- Covers a ring of screws round a robot's wrist joint, to keep dust out and give people a smooth surface.
- Seat: a step of Ø108, 11 mm wide, at the end of a skin of Ø110. At three of the four places the next housing turns 1 mm beyond that end.
- Under it lie eight countersunk M4 heads, sunk 0.3 mm, and the open end of a dowel slot.
- It may stand up to 1 mm proud of the skin.
- Fitters take it off by hand to open the joint and put it back, without tools or glue.
- Indoor hall, cardboard dust, splashes.
- 1,600 a year.

It has to hold by itself and come off by hand, so it must be elastic. I choose EPDM.

A plain ring has one section all the way along, so at 1,600 a year I have sleeve extruded and cut to length. No mould is needed for each band.

The width is 11 mm, the same as the step, so the band lies against the step's shoulder and ends clear of the housing that turns beside it. The bore is Ø107 on a Ø108 seat. That stretches it by just under 1 %, enough to lie close without pulling itself out of the step.

The wall is 1.5 mm in a step 1 mm deep. Stretched on, the band stands about half a millimetre proud, so a hand or carton touches rubber before the painted edge.

The part in FreeCAD (millimetres):

```python
"""Wrist band."""

import FreeCAD as App
import Part
from FreeCAD import Vector

branch_radius = 55
band_width = 11
band_thickness = 1
BAND_GRIP = 0.5  # a band is stretched over its step by this much a side

band_radius = branch_radius - band_thickness


def ring(outside, bore, height):
    return Part.makeCylinder(outside / 2, height).cut(Part.makeCylinder(bore / 2, height))


result = ring(2 * branch_radius, 2 * (band_radius - BAND_GRIP), band_width)
Part.show(result)
```
